A draw box is locked by the customer's padlock, which hangs on this eye at the back and keeps the lid's flap from being drawn away. Datum: x = 0 at the rear wall's inner face, positive outward, on the eye's centre line.

- Rear wall: clear acrylic from x = 0 to 4, with an opening 4.25 mm wide and 16.25 mm tall that clears square corners. Nothing may stand inside the box.
- Lid flap: lies from x = 7 to 10 when shut, with a 20 mm round window centred on the eye. It can rise up to 1.35 mm and shift 0.5 mm sideways, and must draw off freely when unlocked.
- Padlock: 4 mm shackle, passing sideways through the eye behind the flap.
- Loads: 150 N straight out; 100 N sideways at x = 13.
- Make 200 a year, to look at home on a clear box.

Flat 4 mm extruded acrylic fits the wall's opening, cements into it and matches the box. Offcuts are enough, laser cut and then annealed against crazing.

The foot is square, 16 mm tall, and ends flush with the wall's inner face. Its two wide faces give 128 mm² of cement, so the 150 N tug makes 1.2 MPa.

The shackle hole is 6 mm, centred at x = 13. It therefore starts at x = 10, just where the flap ends, and a 4 mm shackle passes behind the flap with 2 mm to spare. The outer end is a half circle of 8 mm radius round the hole, which leaves a 5 mm web.

At 16 mm tall the eye still clears the round window by about 0.3 mm when the flap is raised and pushed aside. The sideways knock bends it at the wall's outer face: 100 × 9 / (16 × 4² / 6) = 21 MPa, against about 70 MPa at break.

The part in CadQuery (millimetres):

```python
"""Lock eye. The foot ends at x = 0, and the eye points to +x."""

import cadquery as cq

SHEET = 4
EYE_H = 16
EYE_REACH = 9  # from the wall to the middle of its hole
EYE_HOLE_D = 6  # takes the 4 mm shackle of a 25 mm padlock

result = (
    cq.Workplane("XY")
    .moveTo(0, -EYE_H / 2)
    .lineTo(SHEET + EYE_REACH, -EYE_H / 2)
    .threePointArc(
        (SHEET + EYE_REACH + EYE_H / 2, 0),
        (SHEET + EYE_REACH, EYE_H / 2),
    )
    .lineTo(0, EYE_H / 2)
    .close()
    .moveTo(SHEET + EYE_REACH, 0)
    .circle(EYE_HOLE_D / 2)
    .extrude(SHEET)
)
```
